A robot's store has doors built on a shallow folded aluminium pan, 390 high outside and 2 mm thick. Hinge arms, 8 mm thick, lie on its top and bottom flanges, each held by two M5 x 20 screws, 30 apart. The thin flanges can't hold those threads, and would bend under the arms.

Provide what the screws go into, and tie the upper arm to the lower one. Between the pan's face and the door's skin there are 22 mm; the screws' line lies 10 from the pan's inner face. The door weighs 2.5 kg. It takes two of these at each of four doors, so 1600 a year.

One pillar from flange to flange does both jobs: it gives the screws at each end a solid thread, and makes the two arms and the pan one stiff frame.

Its length is 386, the pan's 390 less two flanges. The screws pass 8 mm of arm and 2 of flange, so 10 mm reach into the pillar. I tap M5 13 deep, and the screw clamps before it bottoms.

At 14 across, it leaves 3 mm to the pan's face and 5 to the skin, and 4.5 mm of metal round the thread. It is turned from 6061 bar, with both ends faced square, since they set how the arms lie. A small chamfer takes off the edges.

The part in OpenSCAD (millimetres):

```openscad
// Door stile. Two of them stand between a pan's flanges, and take the hinge arms' screws.

$fn = 96;

DOOR_PAN_T = 2;
DOOR_PAN_H = 390;
STILE_D = 14;
STILE_THREAD = 13;
PITCH = 0.8;  // M5

d = STILE_D;
length = DOOR_PAN_H - 2 * DOOR_PAN_T;
thread = 5;
depth = STILE_THREAD;
edge = 0.5;  // chamfer at both ends
eps = 0.01;

// A blind tapped hole along -Z, drilled three pitches deeper than its thread.
module tapped(d, depth) {
    drilled = depth + 3 * PITCH;
    translate([0, 0, -depth])
        cylinder(d = d, h = depth + eps);
    translate([0, 0, -drilled])
        cylinder(d = d - PITCH, h = drilled);
}

module spacer() {
    difference() {
        rotate_extrude()
            polygon([
                [0, 0],
                [d / 2 - edge, 0],
                [d / 2, edge],
                [d / 2, length - edge],
                [d / 2 - edge, length],
                [0, length]
            ]);
        mirror([0, 0, 1])
            tapped(thread, depth);
        translate([0, 0, length])
            tapped(thread, depth);
    }
}

spacer();
```
